- Job: lead a delivery box into the cargo bay of a drone at one corner, when someone lowers it from above without seeing its lower edges.
- The box is 350 × 420 mm in plan with 6 mm rounded edges, and weighs up to 5.5 kg.
- It enters a 356 × 426 mm opening, its corners rounded to 4 mm, in a 1.5 mm aluminium deck.
- Datum: the opening's corner on the deck's top face, where the straight edges would meet. The opening lies toward +x and −y.
- The deck has 3.4 mm holes at (−10, −8) and (−10, −22), reached from below.
- The box must not catch on the deck's edge.
- Loads are knocks and sideways pushes by hand, several times a day, outdoors.
- 200 a year.

With only 3 mm around the box, nobody will hit the opening at the first try, so each corner needs a funnel. I print it in PA12 nylon powder: it is tough under knocks, and the flared corner needs no mould.

Two walls run 28 mm along the edges and meet in the corner. They rise straight for 8 mm, then flare 15 mm outward over the next 23 mm, about 33° from upright, so the box slides down rather than resting. The inner faces stand 0.3 mm proud of the deck's edge, so the box rubs on nylon and not on cut aluminium. That still leaves 2.7 mm of play. Right in the corner the deck's 4 mm rounding reaches 1.2 mm past the nylon, but a box pushed against both walls clears it by about 1.2 mm, thanks to its own 6 mm rounding.

The walls are 2.5 mm thick, and about 2.1 mm in the flare. Behind one of them stand two 7.6 mm bosses for thread-forming screws from below. A 4 mm rib ties each boss to the flared wall, which takes the sideways push.

The model, in FreeCAD:

```python
"""Mirrored parcel guide."""

import FreeCAD as App
import Part
from FreeCAD import Vector

GUIDE_L, GUIDE_FLARE, GUIDE_ZS, GUIDE_T, GUIDE_SCREWS = 28, 15, (8, 31), 2.2, [(10, -8), (10, -22)]  # funnels at the bay's corners
PILOT = 2.3


def funnel(more):
    """A corner of the bay's mouth, with a margin."""
    sections = []
    for z, out in ((0, more), (GUIDE_ZS[0], more), (GUIDE_ZS[1], more + GUIDE_FLARE)):
        sections.append(Part.makePolygon([
            Vector(-GUIDE_L, -GUIDE_L, z),
            Vector(out, -GUIDE_L, z),
            Vector(out, out, z),
            Vector(-GUIDE_L, out, z),
            Vector(-GUIDE_L, -GUIDE_L, z),
        ]))
    return Part.makeLoft(sections, True, True)


def make_parcel_guide():
    bosses = []
    for x, y in GUIDE_SCREWS:
        bosses.append(Part.makeCylinder(3.8, 12, Vector(x, y, 0)))
        bosses.append(Part.makeBox(GUIDE_SCREWS[0][0], 4, 22, Vector(x - GUIDE_SCREWS[0][0], y - 2, 0)))
    guide = funnel(GUIDE_T).multiFuse(bosses).removeSplitter()
    guide = guide.cut(funnel(-0.3))  # it stands a little proud of the deck's edge
    for x, y in GUIDE_SCREWS:
        guide = guide.cut(Part.makeCylinder(PILOT / 2, 10, Vector(x, y, 0)))
    return guide.removeSplitter()


guide = make_parcel_guide().mirror(Vector(0, 0, 0), Vector(1, 0, 0))

result = guide
Part.show(result)
```
